This propeller turns anticlockwise seen from above, on two of the four rotors of a 240 g drone: 120,000 a year plus spares. It must lift 0.59 N in hover and about 1.1 N at full throttle. The drive gives 9 mN m steadily, 15 at peak, up to 7,800 rpm.

Heights are on the rotor axis from the shell seam. The shaft is 2.02 mm thick and ends at 25.2, with a 1.25 mm cross hole at 23.5 for a 1.2 x 5 thread-forming screw. A collar on it ends at 16.8, inside a fixed ring of 6.8 mm bore that reaches 17.6. Guards below reach 17.7 near the hub and 14.4 at the rim. The next rotor is 163 mm away.

A nose cap, 11.2 mm wide, sits on you at 31.8. Its bore is 6.46 mm at the foot and narrows by 0.8° a side over 6.7 mm. Six pips, 4.5 mm up, stand 0.25 mm into it and must snap home by hand.

Blades will hit furniture.

Blades that hit furniture should bend and recover, so the propeller is polypropylene. Injection moulding forms blades and hub together.

The neighbour limits the radius to less than 81.5 mm. Tips at 73.5 mm leave 16 mm between rotors. The chord reaches about 17.7 mm, and the blade twists from about 33° at radius 20 to 10° at radius 64, because the air meets the faster outer part at a flatter angle. Thickness falls from 2 mm at the root to 0.8 mm at the tip. Thrust and torque are to be tested.

A 5.2 mm stem reaches down inside the ring to 17, just above the collar. Its 2.07 mm bore slips over the shaft. The cross screw drives and holds it: 15 mN m over 2.02 mm is about 7 N on each side.

Above the hub, a spigot 6.4 mm wide and 6.8 mm high is slit into four fingers. They spring inward as the cap's pips pass and drop into a 0.2 mm groove.

The model, in CadQuery:

```python
"""Propeller CCW."""

import math
import cadquery as cq

RIB_DRAFT = 0.8  # ribs, bosses and holes
BLADE = [
    (3, 2.6, 30.8, -2.6, 29.4, 2),
    (7, 4, 32.6, -2.3, 28.5, 1.9),
    (13, 7.6, 34.6, -2.4, 27.3, 1.6),
    (20, 9.7, 35, -3.5, 26.3, 1.5),
    (27, 10.6, 34.4, -4.7, 26.1, 1.4),
    (40, 10.8, 33, -5.8, 26.9, 1.3),
    (54, 10, 31.5, -5, 27.9, 1.1),
    (64, 8.7, 30.4, -3.4, 28.3, 1),
    (69, 7.3, 29.8, -2.3, 28.4, 0.9),
    (72, 5.2, 29.3, -1.6, 28.5, 0.8),
    (73.5, 2.2, 28.9, -1, 28.5, 0.8),
]
BLADE_LAND, CAMBER = 0.6, 0.04  # blunt edges; camber as a share of the chord
HUB_D, HUB_FOOT, HUB_TOP = 10.6, 28.8, 31.8
STEM_D, STEM_FOOT, STEM_TOP = 5.2, 17, 26.6
SPIGOT_D, SPIGOT_H, SPIGOT_BORE, SPIGOT_SLIT = 6.4, 6.8, 3.8, 1  # carries the spinner; slit crosswise into four springy fingers
HUB_CORE = (30.2, 26.8)  # between these heights the spigot's bore narrows into the stem
PIP_Z = 4.5
PIP = 0.22
SPINNER = [(5.6, 0), (5.35, 3), (4.5, 6.4), (3.1, 9.2), (1.7, 10.7), (0, 11.2)]  # radius, height
SHAFT_D = 2
SHAFT_TOP = 25.2
CROSS_Z = 23.5
CROSS_PILOT = 1
CROSS_SEAT = 2.4
COLLAR_SEAT = SHAFT_D + 0.02  # above the bearings the shaft is this thick, so that the collar is a press fit
PRESS = 0.05


def even(rows, count, turning=slice(0, 3)):
    """Rows at even steps, on curves that pass through the given ones and never overshoot them."""
    steps = [math.dist(a[turning], b[turning]) for a, b in zip(rows, rows[1:])]
    rates = [[(v - u) / h for u, v in zip(a, b)] for a, b, h in zip(rows, rows[1:], steps)]
    slopes = [rates[0], *([2 * p * q / (p + q) if p * q > 0 else 0 for p, q in zip(a, b)] for a, b in zip(rates, rates[1:])), rates[-1]]
    out = []
    for i in range(count):
        s, k = i * sum(steps) / (count - 1), 0
        while k < len(steps) - 1 and s > steps[k]:
            s, k = s - steps[k], k + 1
        t, h = s / steps[k], steps[k]
        out.append([(1 + 2 * t) * (1 - t) ** 2 * a + t * (1 - t) ** 2 * h * p + t * t * (3 - 2 * t) * b + t * t * (t - 1) * h * q
                    for a, b, p, q in zip(rows[k], rows[k + 1], slopes[k], slopes[k + 1])])
    return out


def curve(points):
    return cq.Edge.makeSpline(points, parameters=list(range(len(points))))


def blade_rows():
    return even(BLADE, 26, slice(0, 2))


def blade_section(r, lead_y, lead_z, trail_y, trail_z, thick):
    """Five points of the cambered mean line, from the trailing to the leading edge, each with the half thickness there."""
    chord, steep = math.hypot(lead_y - trail_y, lead_z - trail_z), math.hypot(1, (lead_z - trail_z) / (lead_y - trail_y))
    return [(cq.Vector(r, trail_y + (lead_y - trail_y) * t, trail_z + (lead_z - trail_z) * t + CAMBER * chord * 4 * t * (1 - t)),
             (BLADE_LAND + (thick - BLADE_LAND) * share) * steep / 2) for t, share in ((0, 0), (0.25, 0.65), (0.5, 1), (0.75, 0.9), (1, 0))]


def blade():
    sections = []
    for row in blade_rows():
        line = blade_section(*row)
        top, under = (curve([p + cq.Vector(0, 0, way * half) for p, half in line[::way]]) for way in (1, -1))
        sections.append(cq.Wire.assembleEdges([
            top,
            cq.Edge.makeLine(top.endPoint(), under.startPoint()),
            under,
            cq.Edge.makeLine(under.endPoint(), top.startPoint()),
        ]))
    return cq.Workplane(obj=cq.Solid.makeLoft(sections))


def spigot(height):
    """Radius of the slow taper that the spinner is pushed onto."""
    return SPIGOT_D / 2 - height * math.tan(math.radians(RIB_DRAFT))


def turned(points):
    """A solid of revolution about Z, from its (radius, height) outline."""
    return cq.Workplane("XZ").polyline(points).close().revolve(360, (0, 0, 0), (0, 1, 0))


bore = (COLLAR_SEAT + PRESS) / 2  # it slides on; the cross screw drives and holds it

one_blade = blade()
propeller = one_blade.union(one_blade.rotate((0, 0, 0), (0, 0, 1), 180))

# room for the spinner
room_r, room_h = SPINNER[0][0] + 0.2, 40 - HUB_TOP
propeller = propeller.cut(cq.Workplane(obj=cq.Solid.makeCone(
    room_r, room_r + room_h * math.tan(math.radians(1)), room_h, cq.Vector(0, 0, HUB_TOP), cq.Vector(0, 0, 1))))

propeller = propeller.union(turned([
    (0, STEM_FOOT), (STEM_D / 2 - 0.1, STEM_FOOT), (STEM_D / 2 + 0.05, STEM_TOP), (HUB_D / 2, HUB_FOOT), (HUB_D / 2 - 0.05, HUB_TOP), (spigot(0), HUB_TOP),
    *((spigot(PIP_Z + h) - depth, HUB_TOP + PIP_Z + h) for h, depth in ((-0.75, 0), (-0.2, PIP - 0.02), (0.2, PIP - 0.02), (0.75, 0))),
    (spigot(SPIGOT_H - 0.3), HUB_TOP + SPIGOT_H - 0.3), (spigot(SPIGOT_H) - 0.3, HUB_TOP + SPIGOT_H), (0, HUB_TOP + SPIGOT_H),
]))

# the hub is cored from above, and bored for the shaft from below
propeller = propeller.cut(turned([
    (0, STEM_FOOT), (bore + 0.3, STEM_FOOT), (bore, STEM_FOOT + 0.3), (bore, SHAFT_TOP), (0.6, SHAFT_TOP), (0.6, HUB_CORE[1]), (1, HUB_CORE[1]),
    (SPIGOT_BORE / 2, HUB_CORE[0]), (SPIGOT_BORE / 2 + 0.1, 40), (0, 40),
]))

# two slits across the spigot, wider toward the top
slit_h = 40 - HUB_TOP
grow = 2 * slit_h * math.tan(math.radians(0.5))
slit = (
    cq.Workplane("XY", origin=(0, 0, HUB_TOP))
    .rect(SPIGOT_D + 1, SPIGOT_SLIT)
    .workplane(offset=slit_h)
    .rect(SPIGOT_D + 1 + grow, SPIGOT_SLIT + grow)
    .loft(ruled=True)
)
for angle in (45, 135):
    propeller = propeller.cut(slit.rotate((0, 0, 0), (0, 0, 1), angle))

# the cross screw's pilot hole, and the seat of its head
pilot = cq.Workplane("XZ", origin=(0, 0, CROSS_Z)).circle(CROSS_PILOT / 2).extrude(4, both=True)
seat = cq.Workplane("XZ", origin=(0, CROSS_SEAT, CROSS_Z)).circle(2.6 / 2).extrude(-2)
propeller = propeller.cut(pilot).cut(seat)

result = propeller
```
